A quadcopter's flight camera hangs between the two side walls of its nose cage. Design the piece that fills the gap on each side, takes up shake, and lets the pilot set the tilt. Two a craft, 1,000 a year, preferably identical.

Origin on the tilt axis, at the camera's side; x along the lens at mid-tilt, y square to it.

- The camera's flat side has two M2 threads, 3.5 mm deep, at 8 mm either side of the axis. The screws are 6 mm long, with heads 3.8 mm across and 2 mm high.
- The cage wall starts 3.5 mm away and is 3 mm thick. It has two openings, 12 mm along x by 9.5 mm, with 3 mm corners, centred at y = ±8 mm.
- The camera must swing 20° each way from the middle, stop there, and stay where it is clamped.

It has to be soft to take up shake, so I mould it in TPU.

A cheek 3.5 mm thick, 14 × 27.5 mm, fills the gap. Two bosses on it plug into the wall's openings. They are 0.15 mm oversize all round, so they grip without glue, and at 1.8 mm high they stay 1.2 mm below the cage's outer face.

The tilt is in the screw slots. Both are arcs of 8 mm radius about the tilt axis, 2.2 mm wide and ±20° long, so their ends are the stops. From the cheek outward they widen to 4.2 mm, so the screw heads sink into the bosses and press on the cheek. That clamps the setting and leaves 6 - 3.5 = 2.5 mm of thread in the camera.

Everything is symmetric about both axes, so the same piece, turned over, fits the other wall. All its features face one way, so one half of the mould is a flat plate.

The model, in build123d:

```python
"""Camera insert. Soft cheek between camera and cage. The camera's screws run in two arcs about its tilt axis."""

import math
from build123d import *

M2_CLEAR = 2.2
CAM_SWING = 20
CAM_W = 20
CAM_SCREWS = 16
CAGE_HALF = 16.5
CAGE_WALL = 3
BOSS_L, BOSS_H, BOSS_R, BOSS_SUNK, CHEEK_L, GRIP = 12, 9.5, 3, 1.2, 14, 0.3


def belt(circles):
    """A face bounded by arcs (x, y, r) and their tangents, anticlockwise; a negative r is a hollow."""
    def touch(c, a):
        return c[0] + c[2] * math.sin(a), c[1] - c[2] * math.cos(a), 0

    pairs = list(zip(circles, circles[1:] + circles[:1]))
    ways = [math.atan2(b[1] - a[1], b[0] - a[0]) + math.asin((a[2] - b[2]) / math.dist(a[:2], b[:2])) for a, b in pairs]
    edges = []
    for (a, b), came, goes in zip(pairs, ways[-1:] + ways, ways):
        sweep = (goes - came) % math.tau if a[2] > 0 else -((came - goes) % math.tau)
        if a[2]:
            edges.append(Edge.make_three_point_arc(touch(a, came), touch(a, came + sweep / 2), touch(a, goes)))
        edges.append(Edge.make_line(touch(a, goes), touch(b, goes)))
    return Face(Wire(edges))


def bosses(play=0):
    """The outlines of an insert's two bosses: x along the lens, y up. They are symmetric, so that one insert, turned over, fits either wall."""
    return [Pos(0, s * CAM_SCREWS / 2) * belt([(a * (BOSS_L / 2 - BOSS_R), b * (BOSS_H / 2 - BOSS_R), BOSS_R + play) for a, b in ((-1, -1), (1, -1), (1, 1), (-1, 1))]) for s in (1, -1)]


cheek, r = CAGE_HALF - CAGE_WALL - CAM_W / 2, CAM_SCREWS / 2
with BuildPart() as insert:
    with BuildSketch():
        RectangleRounded(CHEEK_L, CAM_SCREWS + BOSS_H + 2, 5)
    extrude(amount=cheek)
    extrude([Pos(0, 0, cheek) * b for b in bosses(GRIP / 2)], CAGE_WALL - BOSS_SUNK)
    for wide, z in ((M2_CLEAR, 0), (4.2, cheek)):
        with BuildSketch(Plane.XY.offset(z)):
            for middle in (90, 270):
                SlotArc(CenterArc((0, 0), r, middle - CAM_SWING, 2 * CAM_SWING, mode=Mode.PRIVATE), wide)
        extrude(amount=cheek + CAGE_WALL, mode=Mode.SUBTRACT)

result = insert.part
```
